The fixed foot of a floor-standing welding robot, 400 a year. Heights count from the floor, positions from the vertical turning axis.

- Floor: four M16 anchors on a 280 mm square; two 12 mm dowels 150 behind the axis, 105 to either side.
- Above: a reducer's output, 118 across, face at 85 high, held by nine M10 on a 92 circle. It brings 1,150 N·m of tipping moment.
- The turning skirt starts at 150 high, 356 inside.
- A 16 mm cable bundle loops round the axis at radius 130 and must move freely. Its lower clip takes one M5, 45 high and 115 from the axis.
- A 20 mm stop pin in a urethane bush, 40 across and 32 long, stands 100 behind the axis; 16 kN sideways.
- An upright connector plate at 288 in front, six M5; a battery lid behind it, 140 high, four M4 on 79 × 125. Under the lid: a battery board, four M3 on 48 × 68; a 22 mm hole for its leads; an M5 earth screw.
- The reducer's used grease leaves its face at radius 42 and needs a way to the outside.
- Spatter and dust.

The base must hold a tipping moment and also house a moving cable loop, so I make it a drum with a pedestal inside. Cast iron, poured upright in sand, gives this in one piece: one core forms ring and connector box, a second hollows the pedestal from below.

The pedestal is about 134 across and the drum's bore about 306, which leaves the loop an 86 mm wide ring, but only about 27 at the stop pin's lug. The floor between them carries the whole moment and is 16 thick; the drum's walls are 8. The pedestal's top stays 33 thick, enough for M10 threads 22 deep.

The drum rises to 160, so the skirt overlaps it by 10 and shields the ring from falling spatter; the gap of about 18 between them stays open to dust. The box stops at 140 and passes 10 under the skirt. A lug joined to the pedestal backs the stop pin's bush. It reaches out to radius 127, and a bundle at radius 130 starts at 122 and would run into it by 5. The lug can't shrink to suit, as the bush alone reaches 120. So the loop goes out to radius 140, where the bundle clears the lug by 5 and the drum by at least 4, and the lower clip's post stands at 125 instead of the brief's 115. I ask the harness's designer to lay the loop at 140, and the turret's designer to set the upper clip 10 further out. A rib across the ring carries the drilled grease way to the drum's outside. The foot is 334 square and 18 thick. Seats and threads are milled and bored after casting.

The model, in CadQuery:

```python
"""Base."""

import math
import cadquery as cq

PITCH = {3: 0.5, 4: 0.7, 5: 0.8, 6: 1, 8: 1.25, 10: 1.5, 12: 1.75, 16: 1.5, 20: 1.5}
CENTRE = [(0, 0)]
LEAD_IN = 0.5
DRAFT = 1.5


def facing_up(x=0, y=0, z=0):
    return cq.Plane((x, y, z), (1, 0, 0), (0, 0, 1))


def polar(r, angle):
    return r * math.cos(math.radians(angle)), r * math.sin(math.radians(angle))


def rim_face(r, angle, height=0):
    """The plane that touches a round of this radius about the Z axis."""
    return cq.Plane((*polar(r, angle), height), (*polar(1, angle + 90), 0), (*polar(1, angle), 0))


def corners(a, b):
    return [(i * a / 2, j * b / 2) for i, j in ((-1, -1), (1, -1), (1, 1), (-1, 1))]


def spin(profile):
    """Revolves corners (diameter, height) about the Z axis."""
    return cq.Workplane("XZ").polyline([(d / 2, z) for d, z in profile]).close().revolve(360, (0, 0), (0, 1))


def holes(face, spots, d, depth, kind="drill", channel=0):
    """Cutters for like holes in one face. kind: "drill", "fit" (bored or reamed, with a lead-in), "blind" (drilled), "pin" (blind, reamed),
    "tap" (blind) or "tap through". channel: the depth to which a tap drill goes on as a grease way."""
    drill_d, drilled = d, depth
    if kind == "tap":
        drill_d, drilled = d - PITCH[d], max(depth + 3 * PITCH[d], channel)
    if kind == "pin":
        drill_d, drilled = d - 0.2, depth + 0.5

    profile = [(0, 0)]
    if kind == "fit":
        profile += [(d + 2 * LEAD_IN, 0), (d, -LEAD_IN)]
    else:
        profile += [(d, 0)]
    profile += [(d, -depth)]
    if drilled > depth:
        profile += [(drill_d, -depth), (drill_d, -drilled)]
    tip = 0.3 * drill_d if kind in ("pin", "blind") or channel else 0
    profile += [(0, -drilled - tip)]

    cutter = spin(profile).val()
    return cq.Workplane(face).pushPoints(spots).eachpoint(lambda loc: cutter.moved(loc), True)


CARRIER_D = 118
RECESS = 3
CARRIER_SPOTS = [polar(46, post + side) for post in (60, 180, 300) for side in (-23, 0, 23)]  # three M10 of class 12.9 through each post
GREASE_R = 42  # grease enters beside the motor, passes the whole reducer and leaves at a spur gear of the output face
FOOT_SQUARE, FOOT_HEIGHT, ANCHOR_SQUARE, DRUM_D, DRUM_HEIGHT, IRON_WALL = 334, 18, 280, 328, 160, 8
BASE_FLOOR = 16
BOX_END = 288
BOX_WIDTH = 206
BOX_HEIGHT = 140
S_OUTPUT, S_STOP_R, LOOP_R, LOOP_ANGLE, CLIP_REACH, GROMMET_D = 85, 100, 140, -30, 15, 22  # the 16 mm bundle passes outside the stop pin's lug
STOP_PIN_FOOT = 22
STOP_LUG = 27
BUSH_D = 40
BUSH_LENGTH = 32
GREASE_ANGLE, GREASE_Z, GREASE_RIB = 110, 63, 11  # a rib carries the S reducer's grease way across the ring
LID_X = 238
LID_SPOTS, BOARD_SPOTS = corners(79, 125), corners(48, 68)
BOARD_Y = -14
PANEL_SPOTS = [*corners(188, 122), (0, -61), (0, 61)]
CLIP_SPOT = polar(LOOP_R - CLIP_REACH, LOOP_ANGLE)
CLIP_Z = 45
TOP = S_OUTPUT + RECESS

FOOT_FACE = facing_up(z=FOOT_HEIGHT)
PEDESTAL_FACE = facing_up(z=TOP)
OUTPUT_FACE = facing_up(z=S_OUTPUT)
LID_FACE = facing_up(LID_X, z=BOX_HEIGHT)

ANCHOR_HOLES = holes(FOOT_FACE, corners(ANCHOR_SQUARE, ANCHOR_SQUARE), 18, FOOT_HEIGHT)  # for M16 anchors
ANCHOR_FACES = holes(FOOT_FACE, corners(ANCHOR_SQUARE, ANCHOR_SQUARE), 34, 1)
PEDESTAL_SEAT = holes(PEDESTAL_FACE, CENTRE, CARRIER_D, RECESS, "fit")
PEDESTAL_TAPS = holes(OUTPUT_FACE, CARRIER_SPOTS, 10, 22, "tap")
BUSH_SEAT = holes(PEDESTAL_FACE, [(-S_STOP_R, 0)], BUSH_D, BUSH_LENGTH, "fit")
STOP_PIN_WELL = holes(PEDESTAL_FACE, [(-S_STOP_R, 0)], 26, TOP - STOP_PIN_FOOT)
BASE_GREASE_WAY = holes(OUTPUT_FACE, [polar(GREASE_R, GREASE_ANGLE)], 5, S_OUTPUT - GREASE_Z, "blind")
BASE_GREASE_PORT = holes(rim_face(DRUM_D / 2 - 2, GREASE_ANGLE, GREASE_Z), CENTRE, 12, 16, "tap", DRUM_D / 2 - GREASE_R + 1)
LOCATING_HOLES = holes(cq.Plane((0, 0, 0), (1, 0, 0), (0, 0, -1)), [(-150, -105), (-150, 105)], 12, 10, "pin")  # for two dowels in the floor plate
# Each axis has one such hole on either side of its joint; a two-pin gauge bridges them while its encoder is zeroed
BASE_MARK = holes(rim_face(DRUM_D / 2 - 3.5, 135, 140), CENTRE, 4, 4, "pin")
BASE_CLIP_TAP = holes(facing_up(z=CLIP_Z), [CLIP_SPOT], 5, 11, "tap")
PANEL_TAPS = holes(cq.Plane((BOX_END, 0, BOX_HEIGHT / 2), (0, 1, 0), (1, 0, 0)), PANEL_SPOTS, 5, 9, "tap")
LID_TAPS = holes(LID_FACE, LID_SPOTS, 4, 2 * IRON_WALL, "tap through")
BOARD_TAPS = holes(facing_up(LID_X, BOARD_Y, BOX_HEIGHT), BOARD_SPOTS, 3, IRON_WALL, "tap through")
BATTERY_WAY = holes(LID_FACE, [(0, 45)], GROMMET_D, IRON_WALL)
EARTH_TAP = holes(LID_FACE, [(-28, 33)], 5, IRON_WALL, "tap through")


def base_body():
    foot = (
        cq.Workplane("XY")
        .placeSketch(cq.Sketch().rect(FOOT_SQUARE, FOOT_SQUARE).vertices().fillet(30))
        .extrude(FOOT_HEIGHT, taper=2 * DRAFT)
        .faces(">Z").edges().fillet(3)
    )
    drum = spin([(0, 0), (DRUM_D - 2, 0), (DRUM_D - 8, DRUM_HEIGHT), (0, DRUM_HEIGHT)]).edges(">Z").fillet(2)
    side = BOX_WIDTH / 2
    box = (
        cq.Workplane("YZ", origin=(100, 0, 0))
        .polyline([(-side - 2, 0), (side + 2, 0), (side - 1, BOX_HEIGHT), (1 - side, BOX_HEIGHT)]).close()
        .extrude(BOX_END - 100)
        .edges("|X and >Z").fillet(5)
    )
    return foot.union(drum).union(box)


def base_room():
    """The ring in which the harness loops round the pedestal, and the connector box."""
    bore = DRUM_D - 6 - 2 * IRON_WALL
    ring = spin(
        [(0, TOP), (132, TOP), (136, BASE_FLOOR), (bore + 4, BASE_FLOOR), (bore - 2, DRUM_HEIGHT + 10), (0, DRUM_HEIGHT + 10)]
    ).edges("<Z").fillet(6)
    box = (
        cq.Workplane("XY", origin=(110, 0, BASE_FLOOR + 1))
        .box(BOX_END - 14 - 110, 188, BOX_HEIGHT - IRON_WALL - BASE_FLOOR - 1, centered=(False, True, False))
        .edges("|X").fillet(6)
    )
    window = (
        cq.Workplane("XY", origin=(BOX_END - 15, 0, BASE_FLOOR + 3))
        .box(30, 172, BOX_HEIGHT - 15 - BASE_FLOOR - 3, centered=(False, True, False))
        .edges("|X").fillet(8)
    )
    stop_lug = (
        cq.Workplane("XY", origin=(-S_STOP_R - STOP_LUG, 0, 0))
        .box(S_STOP_R + STOP_LUG - 45, 2 * STOP_LUG, TOP, centered=(False, True, False))
        .edges("|Z").fillet(STOP_LUG - 1)
    )
    grease_rib = (
        cq.Workplane("XY", origin=(45, 0, 0))
        .box(DRUM_D / 2 - 45, 2 * GREASE_RIB, GREASE_Z + GREASE_RIB, centered=(False, True, False))
        .edges("|Z").fillet(1)
        .rotate((0, 0, 0), (0, 0, 1), GREASE_ANGLE)
    )
    clip_post = cq.Workplane("XY").pushPoints([CLIP_SPOT]).circle(18 / 2).extrude(CLIP_Z)
    return ring.union(box).union(window).cut(stop_lug).cut(grease_rib).cut(clip_post)


def pedestal_room():
    return spin([(0, -10), (118, -10), (114, 52), (0, 52)]).edges(">Z").fillet(8)


part = base_body().cut(base_room()).cut(pedestal_room())
for cutters in (
    ANCHOR_HOLES, ANCHOR_FACES, PEDESTAL_SEAT, PEDESTAL_TAPS, BUSH_SEAT, STOP_PIN_WELL, BASE_CLIP_TAP,
    BASE_GREASE_WAY, BASE_GREASE_PORT, LOCATING_HOLES, BASE_MARK,
    PANEL_TAPS, LID_TAPS, BOARD_TAPS, BATTERY_WAY, EARTH_TAP,
):
    part = part.cut(cutters)

result = part
```
